This is the front wall of a pump impeller, 164 mm across, that turns at 2,800 rpm, anticlockwise seen from its inlet, in clean water at up to 80 °C; 20,000 a year are wanted. Taking the front face of the impeller's rear disc as datum, it closes six 1 mm vanes whose edges stand 8 mm high at radius 19.5 and fall evenly to 3 at radius 82, each with two tabs 4 long, at radii 40.8 and 70.5 on an arc of 54.5 radius, the outer one trailing by 46°. Its inlet end must run inside a sealing ring of 41.4 mm bore that lies from 11.5 to 18 ahead of the datum, with a 43.2 mm bore round it beyond and a floor at 21; a fixed wall stands 12 ahead of the datum outside the ring, and the impeller must pass a 167 mm hole.

Spinning loads are small: at the 24 m/s rim, ρu² is 7,900 × 24² = 4.6 MPa. Sheet of 1 mm is therefore enough, and 304 suits the water and welds to the vanes. The shape is round with one thickness throughout, so it is drawn, and its holes are pierced afterwards.

The cone follows the vanes' edges from the eye to the rim. A neck 41 mm outside and 39 inside leads the water in and runs in the ring with 0.2 mm of gap all round. It ends 19.5 ahead of the datum, so it passes right through the ring and still clears the floor by 1.5.

The neck meets the cone in a 2.5 mm outside radius, which the draw needs and which turns the water more gently. The mouth keeps a narrow inward lip with a 37.5 mm opening. Twelve slots, 1.25 mm wide, take the vanes' tabs and place them for welding.

The model, in OpenSCAD:

```openscad
// Shroud.

$fn = 96;

INLET_BORE = 39;
IMPELLER_R = 82;
IMPELLER_T = 1;
EYE_WIDTH = 8;
TIP_WIDTH = 3;
NECK_L = 19.5;
NECK_MOUTH = 37.5;
VANES = 6;
VANE_R = 54;
VANE_CENTRE = 33;
VANE_FROM = 20;
VANE_SWEEP = 113;
// tabs on both edges place each vane between its plates for welding
TAB_L = 4;
TAB_SHARES = [0.25, 0.75];

// A place on the hollow side of an impeller vane, that share of the way along its arc.
module on_vane(share) {
    translate([-VANE_CENTRE, 0])
        rotate(VANE_FROM + share * VANE_SWEEP)
            translate([VANE_R, 0])
                children();
}

// The slots that take the tabs of a set of vanes, t thick.
module tab_slots(t) {
    for (i = [0 : VANES - 1], share = TAB_SHARES)
        rotate(i * 360 / VANES)
            on_vane(share)
                translate([t / 2, 0])
                    hull()
                        for (side = [-1, 1])
                            translate([0, side * (TAB_L - 0.4) / 2])
                                circle(d = 1.25 * t);
}

// Half section of the room inside the shroud's outer or inner skin; z = 0 is the face of the impeller disc.
module shroud_form(inset) {
    t = IMPELLER_T;
    neck = INLET_BORE / 2 + t;
    offset(delta = -inset)
        offset(r = 1.5) offset(delta = -1.5)
            offset(r = -2.5) offset(delta = 2.5)
                polygon([
                    [-5, -NECK_L],
                    [neck, -NECK_L],
                    [neck, -passage(neck) - t],
                    [110, -passage(110) - t],
                    [110, 20],
                    [-5, 20]
                ]);
}

// Width of the impeller's passage at radius r.
function passage(r) =
    TIP_WIDTH + (EYE_WIDTH - TIP_WIDTH) * (IMPELLER_R - r) / (IMPELLER_R - INLET_BORE / 2);

difference() {
    rotate_extrude($fn = 360)
        intersection() {
            difference() {
                shroud_form(0);
                shroud_form(IMPELLER_T);
            }
            translate([NECK_MOUTH / 2, -30])
                square([IMPELLER_R - NECK_MOUTH / 2, 30]);
        }
    translate([0, 0, -NECK_L])
        linear_extrude(NECK_L)
            tab_slots(IMPELLER_T);
}
```
